The equipment deck of a small vehicle has a right-hand side member that also carries a camera mast of about 5 kg. Measured back from the vehicle's nose, it fits between two corner blocks whose faces lie at 60 and 495 mm; each block is 30 wide and 40 high and sends one M8 screw 16.5 mm into the member's end, on its centre line. Two mast posts, 30 mm square with an M8 thread up their middle, stand on top at 213 and 473. Between them, M6 screws for brackets and a deck plate come down at 248, 295, 400 and 438, and users may want to shift them. The underside must stay flush. Twelve a year, used outdoors.

Fittings that may move call for a slot instead of drilled holes, so I use stock aluminium profile, 30 × 40, with an 8 mm slot in every face. It matches the corner blocks, and M6 slot nuts go anywhere along the top. Sawn to 435 mm, it fills the gap between the blocks.

The profile's core hole is tapped M8 at both ends for the blocks' screws.

Each post is held by a long M8 bolt from below, straight into the post's own thread, so it pulls along the post's centre line. The bolt needs an 8.5 mm hole right through. A 14 mm counterbore, 9 deep, reaches the floor of the lower slot and hides the 8 mm head.

The rear bolt crosses the core 22 mm from the rail's end. The end screw goes in 16.5 mm, so it stops about 1.5 mm short of the bolt; a longer one would hit it.

The model, in CadQuery:

```python
"""Mast rail. The right side rail: a bolt passes up through its core into each post. +y is its underside; z runs rearward from the rail's middle, 277.5 behind the vehicle's nose."""

import cadquery as cq

RAIL_W, RAIL_H, RAIL_CORE, RAIL_THREAD = 30, 40, 6.75, 22
SLOT = [(4.1, 0), (4.1, 2.1), (8.3, 2.1), (8.3, 4.8), (4, 9)]  # slot 8 of the 30 series: half width, depth
FRAME_YS = (45, 510)
POST_YS = (213, 473)
POST_BOLT_ZS, POST_BOLT_SEAT = [y - sum(FRAME_YS) / 2 for y in POST_YS], (14, SLOT[-1][1])
SIDE_RAIL_L = FRAME_YS[1] - FRAME_YS[0] - RAIL_W


def rail_section(height):
    """Corners of a profile with a slot in each face."""
    corners = []
    for k in range(4):
        reach, half = (RAIL_W / 2, height / 2) if k % 2 == 0 else (height / 2, RAIL_W / 2)
        face = [(reach - depth, -w) for w, depth in SLOT] + [(reach - depth, w) for w, depth in SLOT[::-1]] + [(reach, half)]
        cos, sin = (1, 0, -1, 0)[k], (0, 1, 0, -1)[k]
        corners += [(u * cos - v * sin, u * sin + v * cos) for u, v in face]
    return corners


def make_profile(height, length):
    return (
        cq.Workplane("XY")
        .polyline(rail_section(height))
        .close()
        .extrude(length / 2, both=True)
        .edges("|Z and (<X or >X) and (<Y or >Y)")
        .fillet(2)
        .faces(">Z")
        .workplane()
        .hole(RAIL_CORE)
        .faces(">Z")
        .workplane()
        .hole(8, RAIL_THREAD)
        .faces("<Z")
        .workplane()
        .hole(8, RAIL_THREAD)
    )


plain = make_profile(RAIL_H, SIDE_RAIL_L)
result = (
    plain.copyWorkplane(cq.Workplane("ZX", origin=(0, RAIL_H / 2, 0)))
    .pushPoints([(z, 0) for z in POST_BOLT_ZS])
    .cboreHole(8.5, *POST_BOLT_SEAT)
)
```
